Two chain idlers hang on one pin, one on each side of a steel crosshead in a stack lift. The crosshead is 40 mm wide with a 25 mm bore. Each idler has a ball bearing of 25 mm bore whose inner ring is 40 mm wide and sits directly against the crosshead. The chain pulls at the middle of each idler with 8.7 kN in normal work, and with 12.9 kN when the hydraulic relief valve opens. The idlers must come off with hand tools for service, and must not creep outward. Two hundred pins are needed a year.

Each chain pulls 20 mm outside the crosshead's face, so bending sets the strength. The pin is not clamped in the crosshead: the bore bears on it over 40 mm, so the moment grows further inside and peaks in the middle, where the lever is 40 - 10 = 30 mm. At 8.7 kN the moment is 261 N m, and a 25 mm pin sees 170 MPa; at the relief valve's limit it is 252 MPa. Normalised C45 of this size yields at about 305 MPa. It carries that without hardening, since the rolling takes place in the bearings.

The pin is turned to 24.98 mm, so that it slides through crosshead and bearings by hand. Crosshead and two rings take up 120 mm. A groove for a standard 25 mm circlip lies just beyond that at each end, and 132 mm of length leaves a sound shoulder outside the grooves. The grooves are 23.9 mm at the bottom and lie outside the loaded length. Both ends have a 0.5 mm chamfer to lead the pin in.

CAD program (build123d, mm):

```python
"""Crosshead pin."""

from build123d import *

SIDES = (1, -1)  # right, left
CUT = Mode.SUBTRACT
CIRCLIPS = {12: (11.5, 1), 25: (23.9, 1.2)}  # DIN 471: groove, thickness
BEARINGS = {"6001": (12, 17.1, 28, 8)}  # bore, race, outside, width
LENGTH = 3000
TUBE_W = 80
INNER_X = LENGTH / 2 - TUBE_W
CHAIN_X = (1360, 1280)
IDLER_PAD = (110, 12)
STUD_FLANGE = 10
CROSSHEAD = (40, 70, 125)
PIN_D, IDLER_W = 25, 40
MODULE = 2
PINION_TEETH = 40
PINION_W = 24
PINION_HUB = (46, 16)
OUTPUT_D = 25  # NMRV 050 and 063
PINION_BORE = {"Traverse": OUTPUT_D, "Mast": 28}  # NMRV 063 and 075
PINION_R = MODULE * PINION_TEETH / 2
ROLLER_D = 54
ROLLER_BORE = 34
ROLLER_AXLE = 12
ROLLER_Y, SHORT_BY, ROLLER_PLAY = (-1130, -270), 188, 6
CUP_FLANGE, GROOVED_HEAD, CUP_SPIGOT, GROOVES, GROOVE_D, ROUND_BELT = 4, 36, 14, (26, 13), 40, 6
BELT_W = 16
PULLEY_R = 27
PULLEY_W = 22
PULLEY_RIM = 2
PULLEY_HUB = (46, 16)
BELT_ARM_X = 14
SEAT_FIT, JOURNAL_FIT = 0.02, 0.01  # a pulley's bearing is so much tighter than its seat, and slides on its pin with so much play
SMALL_SEAT, NOSE_JOURNAL = BEARINGS["6001"][2] - SEAT_FIT, BEARINGS["6001"][0] - JOURNAL_FIT
PULLEY_D, HUB_END = 2 * (PULLEY_R + PULLEY_RIM), PULLEY_W / 2 + PULLEY_HUB[1]
STUD_SHOULDER = INNER_X - IDLER_PAD[1] - CHAIN_X[0] - IDLER_W / 2
PIN_HALF = CROSSHEAD[0] / 2 + IDLER_W
ROLLER_L = {"Roller": ROLLER_Y[1] - ROLLER_Y[0], "Short roller": ROLLER_Y[1] - ROLLER_Y[0] - SHORT_BY}


def roller_tube(length):
    ends = (CUP_FLANGE, length - GROOVED_HEAD)
    return [(ROLLER_D, z) for z in ends], [(ROLLER_BORE, z) for z in ends]


def roller_cup(head):
    return [(50, 0), (50, head), (ROLLER_BORE, head), (ROLLER_BORE, head + CUP_SPIGOT)], [(ROLLER_AXLE + 0.1, 0), (ROLLER_AXLE + 0.1, head + CUP_SPIGOT)]


def roller_axle(length):
    front, rear = CUP_FLANGE + CUP_SPIGOT + 0.05, length - GROOVED_HEAD - CUP_SPIGOT - 0.05
    return [(ROLLER_AXLE, -ROLLER_PLAY), (ROLLER_AXLE, front), (15, front), (15, rear), (ROLLER_AXLE, rear), (ROLLER_AXLE, length + ROLLER_PLAY)], []


def pinion_blank(bore):
    tip, length = 2 * (PINION_R + MODULE), PINION_W + PINION_HUB[1]
    return [(tip, 0), (tip, PINION_W), (PINION_HUB[0], PINION_W), (PINION_HUB[0], length)], [(bore, 0), (bore, length)]


TURNED = {
    "Roller tube": roller_tube(ROLLER_L["Roller"]),
    "Grooved roller tube": roller_tube(ROLLER_L["Roller"]),
    "Short roller tube": roller_tube(ROLLER_L["Short roller"]),
    "Roller axle": roller_axle(ROLLER_L["Roller"]),
    "Short roller axle": roller_axle(ROLLER_L["Short roller"]),
    "Roller bearing cup": roller_cup(CUP_FLANGE),
    "Roller grooved cup": roller_cup(GROOVED_HEAD),
    "Round belt pulley": ([(50, -21), (50, 24)], [(OUTPUT_D, -21), (OUTPUT_D, 24)]),
    "Belt pulley": ([(PULLEY_D, -PULLEY_W / 2), (PULLEY_D, PULLEY_W / 2), (PULLEY_HUB[0], PULLEY_W / 2), (PULLEY_HUB[0], HUB_END)], [(OUTPUT_D + 0.04, -PULLEY_W / 2), (OUTPUT_D + 0.04, HUB_END)]),
    "Nose pulley": ([(PULLEY_D, -PULLEY_W / 2), (PULLEY_D, PULLEY_W / 2)], [(SMALL_SEAT, -PULLEY_W / 2), (SMALL_SEAT, 4), (23, 4), (23, PULLEY_W / 2)]),
    "Nose pin": ([(NOSE_JOURNAL, -8), (NOSE_JOURNAL, 4), (16, 4), (16, BELT_ARM_X)], []),
    **{f"{axis} pinion": pinion_blank(bore) for axis, bore in PINION_BORE.items()},
    "Idler stud": ([(100, 0), (100, STUD_FLANGE), (36, STUD_FLANGE), (36, STUD_SHOULDER), (PIN_D, STUD_SHOULDER), (PIN_D, STUD_SHOULDER + IDLER_W + 6)], []),
    "Crosshead pin": ([(PIN_D - 0.02, -PIN_HALF - 6), (PIN_D - 0.02, PIN_HALF + 6)], []),
}
EDGE = 0.5  # chamfer at the ends of turned pieces
BELT_GROOVE = BELT_W + 1
GROOVED = {
    "Roller grooved cup": [(z, ROUND_BELT + 1, GROOVE_D, True) for z in GROOVES],
    "Grooved roller tube": [(ROLLER_L["Short roller"] - GROOVES[0], ROUND_BELT + 1, GROOVE_D, True)],
    "Round belt pulley": [(z - GROOVES[0], ROUND_BELT + 1, GROOVE_D, True) for z in GROOVES],
    "Belt pulley": [(0, BELT_GROOVE, 2 * PULLEY_R, False)],
    "Nose pulley": [(0, BELT_GROOVE, 2 * PULLEY_R, False)],
    "Idler stud": [(STUD_SHOULDER + IDLER_W + 0.75, 1.3, CIRCLIPS[PIN_D][0], False)],
    "Crosshead pin": [(s * (PIN_HALF + 0.75), 1.3, CIRCLIPS[PIN_D][0], False) for s in SIDES],
    "Nose pin": [(-4.7, 1.1, CIRCLIPS[12][0], False)],
}


def revolved(points, place=Location(), mode=Mode.ADD):
    """A round body from (diameter, z) points, about the z of the place."""
    with BuildSketch(Plane.XZ) as half:
        Polygon(*[(d / 2, z) for d, z in points], align=None)
    revolve(place * half.sketch, Axis(place), mode=mode)


def lathe_outline(name):
    """Outside and bore of a turned piece, with the chamfers at its ends."""
    outside, bore = TURNED[name]
    ends = lambda line, e: [(line[0][0] + 2 * e, line[0][1]), (line[0][0], line[0][1] + EDGE), *line[1:-1], (line[-1][0], line[-1][1] - EDGE), (line[-1][0] + 2 * e, line[-1][1])]
    return ends(outside, -EDGE), ends(bore, EDGE) if bore else []


def turned(name):
    outside, bore = lathe_outline(name)
    revolved(outside + (bore[::-1] or [(0, outside[-1][1]), (0, outside[0][1])]))
    for z, width, bottom, is_round in GROOVED.get(name, []):
        floor = bottom + width * is_round
        revolved([(floor, z - width / 2), (bottom + 40, z - width / 2), (bottom + 40, z + width / 2), (floor, z + width / 2)], mode=CUT)
        if is_round:
            with Locations((0, 0, z)):
                Torus(floor / 2, width / 2, mode=CUT)


with BuildPart() as pin:
    turned("Crosshead pin")

result = pin.part
```
